- The fixed outer member of a camera mast with a 600 mm stroke. Its bore guides a sliding acetal block and keeps it from turning.
- Datum: underside of the mast's foot plate, z up.
- Foot plate: aluminium, 6 thick, joined to the tube for good.
- Sliding block: 43.5 square, running between z = 28 and 660 with sprung pads on two sides.
- Top guide: a 43.7 square plug, 36 deep, under a 6 mm lip. The lowered head rests on the lip at z = 842. Two M4 screws, 28 apart at z = 818, hold the plug to the +x wall.
- Two M8×1 proximity switches in the +x wall, at z = 22.5 and 663.
- A strap holds the tube at z = 490.
- Room: a 90 mm round opening near the top and, above it, one of 83 mm at z = 755 to 758, both shared with cables.
- Load: 42 N sideways, 810 above the tube's top.
- Outdoors, 5 to 40 °C.
- Ten a year.

Stock 50 × 50 × 3 square tube in 6063-T6 has the 44 mm bore that block and guide need, and its square section stops the rotation. It also leaves room for cables in both openings: 16.5 mm beside each flat in the 83 mm one. It is sawn to 830, from the top of the foot plate to under the guide's lip.

Strength is no issue. At the strap, 42 N × 1,156 mm over 8,340 mm³ is 6 MPa.

The block rubs along the bore for life, so the tube is hard anodised after it has been welded to its foot. The bore is 19 times as long as it is wide, so a cathode must hang down it, or the coat stays thin in the middle. The two M8×1 threads are plugged meanwhile: a coat of 0.05 mm, half of it growth, would close their pitch diameter by 0.1 mm and jam the switches. All holes are in one wall: two of 4.5 mm for the guide's screws and two tapped M8×1. The 3 mm wall gives a switch only three turns, so each also needs a locknut.

CAD program (OpenSCAD, mm):

```openscad
// Mast tube.

$fn = 96;

PLATE_T = 6;
STROKE = 600;
TUBE = 50;
TUBE_T = 3;
TUBE_TOP = 836;
NUT_Z = 20.5;
NUT_T = 8;
PISTON_H = 31.5;
ROD_FOOT_T = 5;
GUIDE_DEPTH = 36;
GUIDE_SCREW_Y = 14;
CLEAR_4 = 4.5;
LIMIT_D = 8;

ROD_Z = NUT_Z + NUT_T + PISTON_H + ROD_FOOT_T;
TUBE_SCREWS = [for (y = [-GUIDE_SCREW_Y, GUIDE_SCREW_Y]) [TUBE / 2, y, TUBE_TOP - GUIDE_DEPTH / 2]];
LIMITS = [for (z = [NUT_Z + 2, ROD_Z + STROKE - 2]) [TUBE / 2, 0, z]];

// Holes along x, going inwards from the +x face.
module drill(places, d, depth, above = 0.5) {
    for (p = places)
        translate(p)
            rotate([0, 90, 0])
                translate([0, 0, -depth])
                    cylinder(d = d, h = depth + above);
}

module square_tube(side, wall, zs) {
    translate([0, 0, zs[0]])
        linear_extrude(zs[1] - zs[0])
            difference() {
                offset(r = wall) square(side - 2 * wall, center = true);
                square(side - 2 * wall, center = true);
            }
}

difference() {
    square_tube(TUBE, TUBE_T, [PLATE_T, TUBE_TOP]);
    drill(TUBE_SCREWS, CLEAR_4, 4);
    drill(LIMITS, LIMIT_D, 4);
}
```
